Pushed by a hand lever, this piston rod drives the water that shuts the gripper of a teaching arm. The lever holds it between two cheeks 6.4 mm apart, each with a 3.7 mm hole 3.2 mm deep, and turns about 48° round that pin axis; from the same axis, at full push, the floor of the 9.4 mm bore lies 58.9 mm away and a collar with a 6.9 × 6.3 mm opening, 6.9 mm upright, lies 22.2 to 23.8 mm away. It draws back 15.6 mm, must seal water at 3.6 bar and at slight suction with an O-ring of 2 mm cord, must leave a port beside the floor open, and takes 109 N when a pupil leans on the lever with the piston on the floor; 50,000 a year.

I mould it in ABS, parted along its axis and gated at the lever end, so no gate mark lies near the seal.

The piston is 9.2 mm across, and its 6.2 mm groove squeezes the 2 mm cord by about a fifth. Two small feet hold its face 0.9 mm off the floor, so water can still reach the port. They also take the full push: 109 N on 4.8 mm² is 23 MPa, which ABS carries. The piston fills last, through the thin blades, and if it were solid, 6.2 mm thick under the seal, it would sink or hold voids there. So a pin on a slide in the mould cores a hole in its face between the feet, 2.2 mm wide and 4 mm deep, which leaves a 2 mm wall under the seal. The hole can trap 15 mm³ of air, which costs less than 0.2 mm of the stroke at 3.6 bar.

A solid bar would sink in the mould, so the shank is two blades, about 1.6 mm thick, on a 1.6 mm web. It measures 6.6 × 6 mm and slides in the collar's opening with 0.3 mm of play. The blades keep their full height until 20 mm from the pin axis, just outside the collar at full push, and then taper.

At the end the web stops and leaves a fork, crossed by a 3.4 mm bar 12 mm long that turns in the lever's two holes.

The model, in CadQuery:

```python
"""Grip master rod. x runs from the tips of the piston's feet, at 0, to the pin axis, at 58.9; z is upright."""

from math import asin, atan2, cos, hypot, radians, sin
import cadquery as cq

RIB_DRAFT = 0.6
SLIM = (9.4, 11.8)
SEAL_DEPTH = 1.6
SEAL_GROOVE = 2.7
LAND = 1.3
PISTON_PLAY, PISTON_FEET = 0.2, 0.9  # two feet keep the piston off the port
PISTON = PISTON_FEET + SEAL_GROOVE + 2 * LAND
PISTON_CORE_D, PISTON_CORE = 2.2, 4  # between the feet; it keeps the wall under the seal to 2 mm, so that it doesn't sink
CROSS_BAR_D = 3.4
MASTER_FLOOR = 5
MASTER_WIDE = 6
MASTER_HIGH = 6.6
MASTER_PIVOT = (-76, 10.5)
LEVER_PIVOT = (-149, 7)
LEVER_THROW = 19
LEVER_FULL = 33  # forward lean at which each master piston meets its floor, so the hand's force ends there


def polar(radius, angle, about=(0, 0)):
    return about[0] + radius * cos(radians(angle)), about[1] + radius * sin(radians(angle))


def master_span(lean):
    """The distance from the master's pivot to the lever's pin."""
    x, y = polar(LEVER_THROW, 90 - lean, LEVER_PIVOT)
    return hypot(x - MASTER_PIVOT[0], y - MASTER_PIVOT[1])


MASTER_REACH = master_span(LEVER_FULL) - MASTER_FLOOR


def piston(size):
    """The piston with its feet and seal groove."""
    land, groove, face = (size[0] - PISTON_PLAY) / 2, size[0] / 2 - SEAL_DEPTH, PISTON_FEET
    body = (
        cq.Workplane("XY")
        .polyline([
            (face, 0), (face + 0.15, land - 0.2), (face + 0.35, land), (face + LAND, land),
            (face + LAND, groove), (PISTON - LAND, groove), (PISTON - LAND, land),
            (PISTON - 0.2, land), (PISTON, 2), (PISTON, 0),
        ])
        .close()
        .revolve(360, (0, 0, 0), (1, 0, 0))
    )
    inner, outer = 1.2, groove - 0.4
    middle = (inner + outer) / 2
    feet = (
        cq.Workplane("YZ")
        .pushPoints([(middle, 0), (-middle, 0)])
        .rect(outer - inner, 1.6)
        .extrude(face + 0.3)
    )
    return body.union(feet)


def master_rod(size):
    """Two blades on a web, forked at the end; drawn with the blades upright."""
    high, half, tip = MASTER_HIGH / 2, MASTER_WIDE / 2, 2.8

    # the upper half, drafted from the parting at z = 0
    beam = (
        cq.Workplane("XY")
        .moveTo(PISTON - 2, 0)
        .rect(MASTER_REACH + 6 - PISTON, 2 * half, centered=(False, True))
        .extrude(7, taper=RIB_DRAFT)
    )
    # from the mouth at z = 7 to the web
    trough = (
        cq.Workplane(cq.Plane(origin=(0, 0, 7), xDir=(1, 0, 0), normal=(0, 0, -1)))
        .moveTo(PISTON + 0.5, 0)
        .rect(MASTER_REACH + 4.5 - PISTON, 2 * (half - 1.6), centered=(False, True))
        .extrude(7 - 0.8, taper=RIB_DRAFT)
    )
    beam = beam.cut(trough)
    beam = beam.union(beam.mirror("XY"))

    # the blades' outline, tapering to a round tip
    slope = atan2(high, 20) - asin(tip / hypot(20, high))
    tip_x, tip_z = MASTER_REACH + tip * sin(slope), tip * cos(slope)
    blade = (
        cq.Workplane("XZ")
        .moveTo(PISTON - 1, -high)
        .lineTo(MASTER_REACH - 20, -high)
        .lineTo(tip_x, -tip_z)
        .threePointArc((MASTER_REACH + tip, 0), (tip_x, tip_z))
        .lineTo(MASTER_REACH - 20, high)
        .lineTo(PISTON - 1, high)
        .close()
        .extrude(10, both=True)
    )
    fork = (
        cq.Workplane("XY")
        .moveTo(MASTER_REACH - 9, 0)
        .rect(14, 2 * (half - 1.67), centered=(False, True))
        .extrude(1, both=True)
    )
    cross_bar = (
        cq.Workplane("XZ", origin=(0, 6, 0))
        .center(MASTER_REACH, 0)
        .circle(CROSS_BAR_D / 2)
        .extrude(12)
        .faces("|Y")
        .edges()
        .chamfer(0.3)
    )
    return piston(size).union(beam.intersect(blade)).cut(fork).union(cross_bar)


core = (
    cq.Workplane("YZ", origin=(PISTON_FEET, 0, 0))
    .circle(PISTON_CORE_D / 2)
    .extrude(PISTON_CORE, taper=RIB_DRAFT)
)
result = master_rod(SLIM).cut(core)  # cored by a slide along x
```
